We need a finger-operated screw that locks a cable plug to a switch and can't fall out. Take the housing's rear seat as zero.

Ahead of it, the housing has a 3.2 mm thick wall with a 3.2 mm slot, then a chamber that clears 4.1 mm diameter, then a 3.3 mm slot from 23.5 to 24.7 mm. Both slots open sideways, so the screw can be laid in before the housing closes. The panel face is at 27.2 mm. Its M3 nut has thread from 29.2 to 33.2 mm, and nothing may pass 39.2 mm.

The screw must slide back far enough for the plug to seat before the thread starts. Behind the seat, another screw's 9 mm knob ends at 22.5 mm, on an axis 12.1 mm away; fingers must reach past it. Tightening torque is up to 0.25 N·m, giving 400 N of pull. Dry rooms, 200,000 a year.

Turning the whole screw from bar would waste steel at this volume. I cold head it from 23MnB4, roll the thread and knurl, turn only the necks, and zinc plate it.

The tip reaches 37.5 mm, with a 2.5 mm taper, so full thread covers the whole nut. A 3.0 mm waist, 13.3 mm long, runs through the 3.2 mm wall and gives about 10 mm of slide. Drawn back, the tip stops about 1.7 mm short of the nut's thread. A 3.8 mm shoulder ahead of the waist can't pass the slot, yet fits the chamber.

A 6.5 mm collar carries the pull. The M3 thread sees 400 / 5.03 ≈ 80 MPa.

The knob starts 26 mm behind the seat, clear of its neighbour's end. It is 9 mm across, so 0.25 N·m takes 28 N from each of finger and thumb. That is a hard pinch, so a 1 mm driver slot helps with a tight screw.

The model, in CadQuery:

```python
"""Long thumbscrew."""

from math import cos, pi, radians, sin, tan
import cadquery as cq

BLOCK_Y = 27
GAP = 0.1
FIT = 0.2
THRUST = 3
THREAD_D = 3
THREAD_L = 14
REACH = 37.5
POINT_D = 1.6
POINT_L = 2.5
COLLAR_D, COLLAR_L, SHANK_D, KNOB_D, KNOB_L, KNOB_EDGE = 6.5, 2, 3.7, 9, 4.5, 0.5
KNURL_TEETH, KNURL_DEPTH, KNURL_TWIST = 22, 0.15, 30
LONG = 30.5
WAIST_D = 3
DRIVER_W, DRIVER_DEPTH, CENTRE_D = 1, 1.2, 2.4  # in the knob's end: a slot to free a tight screw, and the lathe's centre hole
STEM_D = 2.7
KEEPER_D = 3.8
KEEPER_END = 21.5
FLOAT = 10
SEAT_Y = BLOCK_Y + FIT
THRUST_Y = BLOCK_Y - THRUST
WAIST_L = FLOAT + SEAT_Y - THRUST_Y + GAP


def run(height, angle):
    """How far a drafted face moves sideways over a height."""
    return height * tan(radians(angle))


def knob():
    """The diamond-knurled head: two twisted stars, one of each hand, cut it."""
    star = []
    for k in range(2 * KNURL_TEETH):
        r, a = KNOB_D / 2 - KNURL_DEPTH * (k % 2), pi * k / KNURL_TEETH
        star.append((r * cos(a), r * sin(a)))
    head = cq.Workplane("XY").circle(KNOB_D / 2 + 0.05).extrude(KNOB_L).edges("%CIRCLE").chamfer(KNOB_EDGE)
    for hand in (1, -1):
        head = head.intersect(cq.Workplane("XY").polyline(star).close().twistExtrude(KNOB_L, hand * KNURL_TWIST))
    slot = cq.Workplane("XY", origin=(0, 0, KNOB_L)).box(2 * KNOB_D, DRIVER_W, 2 * DRIVER_DEPTH)
    depth = run(CENTRE_D / 2, 60)
    centre = cq.Solid.makeCone(0, CENTRE_D / 2, depth, pnt=cq.Vector(0, 0, KNOB_L - depth))
    return head.cut(slot).cut(cq.Workplane(obj=centre))


length = LONG

steps = [(POINT_D, -REACH), (THREAD_D, POINT_L - REACH), (THREAD_D, THREAD_L - REACH), (STEM_D, THREAD_L - REACH),
         (STEM_D, -KEEPER_END - 1), (KEEPER_D, -KEEPER_END), (KEEPER_D, -WAIST_L), (WAIST_D, -WAIST_L), (WAIST_D, 0),
         (COLLAR_D, 0), (COLLAR_D, COLLAR_L), (SHANK_D, COLLAR_L), (SHANK_D, length - KNOB_L), (0, length - KNOB_L), (0, -REACH)]
screw = (
    cq.Workplane("XZ")
    .polyline([(d / 2, z) for d, z in steps])
    .close()
    .revolve(360, (0, 0, 0), (0, 1, 0))
    .union(knob().translate((0, 0, length - KNOB_L)))
)

result = screw
```
